On the lid of a spraying drone stands a satellite aerial with a compass, and it needs a cover that radio waves and magnetic fields pass through. The unit is 68 mm across at the top and 102 mm high, on a foot 60 mm across; three 3.5 mm tapping screws come up through the flat lid, reaching 10 mm above it, on a radius of 47 mm round the same axis. It meets rain, sun, spray and the odd knock in handling, carries no other load, and only 100 are made a year.

At 100 a year a mould would not pay, so the dome is printed in PA12 powder, which is neither magnetic nor conducting. Printing also allows a hollow that is wider above than at its mouth.

The cap is 123 mm high with a wall of about 2 mm. It leaves some 14 mm round the aerial and 19 mm above it, so a dent won't reach the unit. The sides lean in slightly toward a top edge rounded at 9 mm.

At the bottom the wall thickens inward to a ring with a bore of 82 mm, which still passes over the 68 mm head. The ring gives the three screws solid material, with pilots 2.8 mm wide and 12 mm deep. Since they enter from below, no screw head or hole faces the rain. The foot is 116 mm across where it meets the lid.

The part in build123d (millimetres):

```python
"""Dome."""

import math
from build123d import *

DOME_H = 123
DOME_SCREW_R = 47
CUT = Mode.SUBTRACT


def sin(a): return math.sin(math.radians(a))


def cos(a): return math.cos(math.radians(a))


def polar(r, angle, across=0):
    return r * cos(angle) - across * sin(angle), r * sin(angle) + across * cos(angle)


def circle_of(r, count, first=0):
    return [polar(r, first + 360 * k / count) for k in range(count)]


def outline(points, plane=Plane.XY):
    """A polygon; a third number rounds that corner."""
    with BuildSketch(plane) as sketch:
        with BuildLine():
            Polyline(*[p[:2] for p in points], close=True)
        make_face()
        for x, y, r in (p for p in points if len(p) == 3):
            fillet(sketch.vertices().sort_by_distance((x, y, 0))[0], r)
    return sketch.sketch


def turned(points, mode=Mode.ADD):
    revolve(outline(points, Plane.XZ), Axis.Z, mode=mode)


def rod(d, start, end, at=((0, 0),), plane=Plane.XY, mode=Mode.ADD):
    with BuildSketch(plane.offset(start)) as sketch:
        with Locations(*at):
            Circle(d / 2)
    extrude(sketch.sketch, end - start, dir=plane.z_dir, mode=mode)


def bore(d, start, end, at=((0, 0),), plane=Plane.XY):
    rod(d, start, end, at, plane, CUT)


with BuildPart() as part:
    turned([(41, 0), (58, 0), (58, 7, 3), (53, 10), (53, 16), (55, 19), (53, 22), (50, DOME_H, 9), (0, DOME_H),
            (0, DOME_H - 2), (48, DOME_H - 2, 7), (51, 20), (41, 12)])
    bore(2.8, 0, 12, circle_of(DOME_SCREW_R, 3, 90))

result = part.part
```
